Paper dust must stay out of a 750 mm long linear axis, so each side of its top needs a cover that leaves a slot for the carriage and supports one edge of a steel sealing strip; 1,000 covers a year. From the base's underside and middle plane, the cover fits a face 67.5 mm out, 43 to 52 mm up, with five M3 threads 47.5 mm up at 170 mm spacing, and holds a 6 x 1.5 mm magnet strip 41 mm out, under the 90 x 0.15 mm sealing strip that lies 62 mm up. The carriage passes with a saddle 116 mm wide and up to 58 mm high, a neck 68 mm wide and a table from 64 mm up, while sensors that must slide lengthwise lie against the side, 70 mm out and up to 52.8 mm high.

The section is the same over the whole length, so the cover is extruded in 6063 aluminium, sawn and drilled.

Its skin is 2.5 mm thick, which fills the step from 67.5 to 70 mm and gives the sensors a flat side. The screws are countersunk there, because a raised head would stop a sensor from sliding past.

The inner lip ends 36 mm from the middle, 2 mm clear of the carriage's neck, and the sealing strip overlaps it by 9 mm. The lip is 3 mm thick: the magnet's groove takes 1.5 mm and leaves 1.5 mm below. Its underside passes 1 mm above the saddle, and the cover's top stays 1 mm under the table.

The strip lies in a recess 1 mm deep, whose edge stands 2 mm outside the strip. Corner radii of 5 mm outside and 2.5 mm inside keep the wall even for the die.

The part in OpenSCAD (millimetres):

```openscad
// Side cover.

$fn = 96;
eps = 0.01;

HALF = 70;
BODY_R = 5;
FRONT_Y = -405;
REAR_Y = 345;
BASE_L = REAR_Y - FRONT_Y;
WALL_TOP = 52;
REBATE_Z = 43;
SKIN = 2.5;
OPENING_X = 36;
RECESS_X = 47;
STRIP_Z = 62;
COVER_TOP = 63;
MAGNET_X = 41;
MAGNET_W = 6;
MAGNET_T = 1.5;
SKIN_Z = (REBATE_Z + WALL_TOP) / 2;
EDGE_R = 0.5;

HOLE_D = 3.4;
HOLE_SINK = 6.8;
HOLE_COUNT = 5;
HOLE_STEP = 170;

function row(count, step, middle = 0) =
    [for (k = [0 : count - 1]) middle + (k - (count - 1) / 2) * step];

// Quarter arc about c, from angle a to angle b
function arc(c, r, a, b) =
    let (n = $fn / 4)
    [for (k = [0 : n]) let (t = a + (b - a) * k / n) c + r * [cos(t), sin(t)]];

module side_cover_section() {
    bend = [HALF - BODY_R, COVER_TOP - BODY_R];
    difference() {
        polygon(concat(
            [[HALF, REBATE_Z]],
            arc(bend, BODY_R, 0, 90),
            arc([RECESS_X + EDGE_R, COVER_TOP - EDGE_R], EDGE_R, 90, 180),
            [[RECESS_X, STRIP_Z]],
            arc([OPENING_X + EDGE_R, STRIP_Z - EDGE_R], EDGE_R, 90, 180),
            arc([OPENING_X + EDGE_R, STRIP_Z - 3 + EDGE_R], EDGE_R, 180, 270),
            [[RECESS_X + 1, STRIP_Z - 3], [RECESS_X + SKIN, COVER_TOP - SKIN]],
            arc(bend, BODY_R - SKIN, 90, 0),
            [[HALF - SKIN, REBATE_Z]]
        ));
        // Magnet groove
        translate([MAGNET_X - MAGNET_W / 2 - 0.1, STRIP_Z - MAGNET_T])
            square([MAGNET_W + 0.2, MAGNET_T + eps]);
    }
}

// Countersunk hole, down from the face at z = 0
module countersunk_hole() {
    translate([0, 0, -SKIN - eps])
        cylinder(d = HOLE_D, h = SKIN + 2 * eps);
    sink_h = HOLE_SINK - HOLE_D;
    translate([0, 0, -sink_h / 2])
        cylinder(r1 = HOLE_D / 2, r2 = HOLE_SINK - HOLE_D / 2, h = sink_h);
}

difference() {
    rotate([90, 0, 0])
        linear_extrude(height = BASE_L, center = true)
            side_cover_section();
    for (y = row(HOLE_COUNT, HOLE_STEP))
        translate([HALF, y, SKIN_Z])
            rotate([0, 90, 0])
                countersunk_hole();
}
```
